Under a floor robot, infrared lamps and receivers look down for stairs. Each sits in its own shaft of a black plastic holder and needs a small window that keeps dust and mop water out and lets infrared through.

The window is dropped in from above. At its seat the shaft is 5.0 × 5.4 mm with rounded corners, and a ledge 0.7 mm wide runs round an opening of 3.6 × 4.0 mm. The shaft widens slightly upward and is free for 9 mm above the ledge. Daylight should be held back. Owners will wipe it with a damp cloth. Eight go into each robot, which makes 480,000 a year.

I mould a plain flat window in dark polycarbonate of an infrared-clear grade. It passes the lamp's light, holds back most daylight and is tough enough for wiping.

It measures 4.8 × 5.2 mm, which leaves 0.1 mm on each side of the shaft for the adhesive and for an easy drop-in. The corners are rounded by 0.8 mm. At 1.2 mm it is thick enough to fill well and to handle, and both faces are flat, so it doesn't bend the beam.

The edges are straight, without draft: they are only 1.2 mm high, and the plastic shrinks away from the mould's walls round them, so the window still comes out. The gate sits near the edge of the upper face, where its mark stays off the holder and out of the middle of the opening.

CAD program (build123d, mm):

```python
"""Cliff lens."""

from build123d import *

DRAFT = 0.6


def rect(x0, x1, y0, y1, r=0):
    with BuildSketch() as sketch:
        with Locations(((x0 + x1) / 2, (y0 + y1) / 2)):
            RectangleRounded(abs(x1 - x0), abs(y1 - y0), r) if r else Rectangle(abs(x1 - x0), abs(y1 - y0))
    return sketch.face()


def upward(face):
    return face if face.normal_at().Z > 0 else Face(Wire([e.reversed() for e in face.outer_wire().order_edges()[::-1]]))


def drawn(face, z0, z1, draft=DRAFT, on=Plane.XY):
    face, rise = upward(face), (0, 0, abs(z1 - z0))
    solid = Solid.extrude_taper(face, rise, draft) if draft else Solid.extrude(face, rise)
    return on * (Pos(0, 0, z0) * (solid if z1 > z0 else solid.mirror(Plane.XY)))


def many(faces):
    return faces if isinstance(faces, list) else [faces]


def pad(faces, z0, z1, draft=DRAFT, on=Plane.XY):
    add([drawn(f, z0, z1, draft, on) for f in many(faces)])


with BuildPart() as lens:
    pad(rect(-2.4, 2.4, -2.6, 2.6, 0.8), 0, 1.2, 0)

result = lens.part
```
